A drive wheel's swing arm turns in a fork, which this part provides; 200 are needed a year. Take the pivot axis as datum. The arm's eye has a radius of 15 mm, measures 27 mm over its bush flanges, and turns on a 12 mm pin through 6 degrees down and 8 degrees up. The fork mounts on an upright steel leg, 94 mm wide, whose face is 25 mm ahead of the axis. The leg has M6 threads 36 mm to either side and 7 mm below the axis, and 5.1 mm dowel holes 36 mm to either side and 11 mm above it. A floor plate lies 17 mm below the axis. The wheel runs outboard of the arm, so the fork takes 27 Nm of twist in the plane of the leg's face, 11 Nm about the vertical, and a direct load of 240 N, in dry indoor use.

Twist matters more here than direct load. In the plane of the leg the two dowels take it: 27 Nm over 72 mm is 375 N each, so the screws only have to clamp. The dowels are pressed into this part and slide into the leg.

I mill it from 6061-T6, which is stiff enough at this size and quick to cut; it is then anodised. The fork is 50 mm wide with a slot of 27.4 mm, so the arm has 0.4 mm of side play and each cheek is 11.3 mm thick. The slot's bottom lies 19 mm from the axis, 4 mm clear of the eye, and leaves a 6 mm web that joins the cheeks.

A foot 90 mm wide and 13 mm thick spreads to the screws. The part reaches 15 mm below the axis, 2 mm clear of the floor plate, and 21 mm above it to take in the dowels.

The part in build123d (millimetres):

```python
"""Clevis."""

from build123d import *

CLEAR = {3: 3.4, 4: 4.5, 5: 5.5, 6: 6.6, 8: 9}
DOWEL = 5
SIDES = (1, -1)


def mirrored(*spots):
    """Each spot on the right, and its twin on the left."""
    return [(side * x, y) for x, y in spots for side in SIDES]


BAY_L = 240
FRONT_Y = -BAY_L / 2
SADDLE_T = 8
LEG_T = 6
ARM_T = 25
PIVOT_Y = -89
PIN_D = 12
BUSH_FLANGE = 1
CLEVIS_W, CLEVIS_FOOT, CLEVIS_EAR, CLEVIS_FRONT, CLEVIS_BELOW, CLEVIS_ABOVE, CLEVIS_BACK = 50, 90, 13, 15, 15, 21, 6
CLEVIS_BOLTS, CLEVIS_DOWELS = mirrored((36, -7)), mirrored((36, 11))
LEG_BACK = FRONT_Y + LEG_T
CLEVIS_REACH = PIVOT_Y - LEG_BACK
CLEVIS_GAP = ARM_T + 2 * BUSH_FLANGE + 0.4


def level(z):
    return Plane.XY.offset(z)


def across(y):
    return Plane.XZ.offset(-y)


def holes(plane, spots, diameter, reach=SADDLE_T):
    """Round holes, reach to both sides of the plane."""
    with BuildSketch(plane) as cut:
        with Locations(*spots):
            Circle(diameter / 2)
    extrude(cut.sketch, reach, both=True, mode=Mode.SUBTRACT)


with BuildPart() as p:
    with BuildSketch(level(-CLEVIS_BELOW)):
        with Locations((0, CLEVIS_REACH)):
            Rectangle(CLEVIS_W, CLEVIS_REACH + CLEVIS_FRONT, align=(Align.CENTER, Align.MAX))
            Rectangle(CLEVIS_FOOT, CLEVIS_EAR, align=(Align.CENTER, Align.MAX))
        with Locations((0, CLEVIS_REACH - CLEVIS_BACK)):
            Rectangle(CLEVIS_GAP, CLEVIS_W, align=(Align.CENTER, Align.MAX), mode=Mode.SUBTRACT)
    extrude(amount=CLEVIS_BELOW + CLEVIS_ABOVE)
    holes(Plane.YZ, [(0, 0)], PIN_D, CLEVIS_W)
    holes(across(CLEVIS_REACH), CLEVIS_BOLTS, CLEAR[6], CLEVIS_EAR)
    holes(across(CLEVIS_REACH), CLEVIS_DOWELS, DOWEL, CLEVIS_EAR)

result = p.part
```
